- Keeps fingers off four live jaws when the meter is out of its socket. The fitter must still see the jaws.
- Sizes are from the meter's centre, with z from the back wall.
- Meter blades are 19 x 2.4 mm, upright, at x = ±36.5, y = ±36.5. Some meters have a fifth: upright at (0, -36.5), or lying flat at (36.5, 0) or (-36.5, 0).
- The jaws end at z = 105. Each fills y = 21.5 to 51.5 above or below the centre, and reaches no further out than x = 52.
- The plugged-in meter's base sits at z = 123.5.
- Two steel tabs at z = 95 have M4 threads at x = ±65.5, y = 0. Screw head and 9 mm washer together are 3.6 mm high. The posts behind the tabs stand at x = ±77. From z = 110.5 to 123.5 their ends lean in, as far as x = ±68.5 at y = ±38, and the part must pass between them from the front.
- Loads: a hand, or a meter blade that misses its place. 600 V, outdoor box.
- 15,000 a year.

The fitter has to aim blades through this part, so it is clear polycarbonate, in a flame-retardant grade because live metal is just behind it. Injection moulding forms the plate, slots and screw wells together.

The plate is 2.5 mm thick, 149 mm wide and 116 mm high, and lies 0.5 mm in front of the jaws. There is no room for ribs over them, so the 4 mm ribs run between and outside them, at y = ±10 and x = ±54.

The height comes from the jaws' ends at y = ±51.5. A plate 102 mm high would end at ±51, 0.5 mm short of them, and a finger that slips over its upper or lower edge would touch live metal. At 116 mm the plate ends at ±58, which is 6.5 mm past the jaws and still leaves over 2 mm to the posts' leaning ends.

Each slot is 5 x 21 mm. That leaves a blade 1.3 mm on each face and 1 mm at each end, while a finger can't enter. Three more slots take the possible fifth blade.

The tabs lie 10.5 mm behind the plate. Two wells reach down to them, with 2.5 mm floors and 5 mm holes that give the M4 screws some play. The screw heads end about 7 mm below the front face, well away from the meter. Walls have draft so that the part leaves the mould; only the slots and the 5 mm holes are straight, and they are just 2.5 mm deep.

The model, in FreeCAD:

```python
"""Shield. x and y are from the meter's centre; z = 0 is the back of the plate, 105.5 mm from the back wall."""

import math

import FreeCAD as App
import Part
from FreeCAD import Vector

DRAFT = 1
JAW = 36.5
JAW_T = 2.5
JAW_R = 2
JAW_W = 30
JAW_FLAT = JAW_W - 2 * (JAW_T + JAW_R)
SHIELD_Z = 105.5
SHIELD_H = 116  # 6.5 past the jaws at the upper and lower edges
SHIELD_T = 2.5
SHIELD_SEAT = 95
SHIELD_SCREW_X = 65.5


def outline(points, radius, z=0, inset=0):
    """A polygon with rounded corners."""
    corners = [Vector(x, y, z) for x, y in points]
    normals = [(b - a).cross(Vector(0, 0, 1)).normalize() for a, b in zip(corners, corners[1:] + corners[:1])]
    arcs = []
    for i, corner in enumerate(corners):
        before, after = normals[i - 1], normals[i]
        centre = corner - (before + after) * (radius / (1 + before.dot(after)))
        middle = (before + after).normalize()
        arcs.append([centre + n * (radius - inset) for n in (before, middle, after)])
    edges = []
    for arc, following in zip(arcs, arcs[1:] + arcs[:1]):
        edges.append(Part.Arc(*arc).toShape())
        edges.append(Part.LineSegment(arc[2], following[0]).toShape())
    return Part.Wire(edges)


def both_sides(half):
    """Points of one half, followed by their mirror image."""
    return [*half, *[(-x, y) for x, y in reversed(half)]]


def four(x, y):
    return [(x, y), (-x, y), (-x, -y), (x, -y)]


def rib(x, y, width, height, depth=4):
    """A drafted bar below the plate, centred on x, y."""
    sections = []
    for z in (0, -depth):
        inset = -z * math.tan(math.radians(DRAFT))
        corners = [Vector(x + dx, y + dy, z) for dx, dy in four(width / 2 - inset, height / 2 - inset)]
        sections.append(Part.makePolygon(corners + corners[:1]))
    return Part.makeLoft(sections, True, True)


well = SHIELD_Z - SHIELD_SEAT
points = both_sides([(58, -SHIELD_H / 2), (74.5, -16), (74.5, 16), (58, SHIELD_H / 2)])
plate = Part.makeLoft([
    outline(points, 5, SHIELD_T),
    outline(points, 5, 0, SHIELD_T * math.tan(math.radians(DRAFT))),
], True, True)

# ribs
added = [rib(0, y, 108, 1.5) for y in (-10, 10)]
added += [rib(x, 0, 1.5, 96) for x in (-54, 54)]

removed = []
for x in (-SHIELD_SCREW_X, SHIELD_SCREW_X):
    added.append(Part.makeCone(8, 8.3, well, Vector(x, 0, -well)))
    removed.append(Part.makeCone(6, 6.3, well, Vector(x, 0, SHIELD_T - well)))
    removed.append(Part.makeCylinder(2.5, well + 2, Vector(x, 0, -well - 1)))

# four blades, three places for a fifth
upright = Part.Face(outline(four(5 / 2, JAW_FLAT / 2), 1)).extrude(Vector(0, 0, SHIELD_T))
level = Part.Face(outline(four(JAW_FLAT / 2, 5 / 2), 1)).extrude(Vector(0, 0, SHIELD_T))
removed += [upright.translated(Vector(x, y, 0)) for x, y in [*four(JAW, JAW), (0, -JAW)]]
removed += [level.translated(Vector(x, 0, 0)) for x in (JAW, -JAW)]

shield = plate.multiFuse(added).removeSplitter()
shield = shield.cut(removed).removeSplitter()

result = shield
Part.show(result)
```
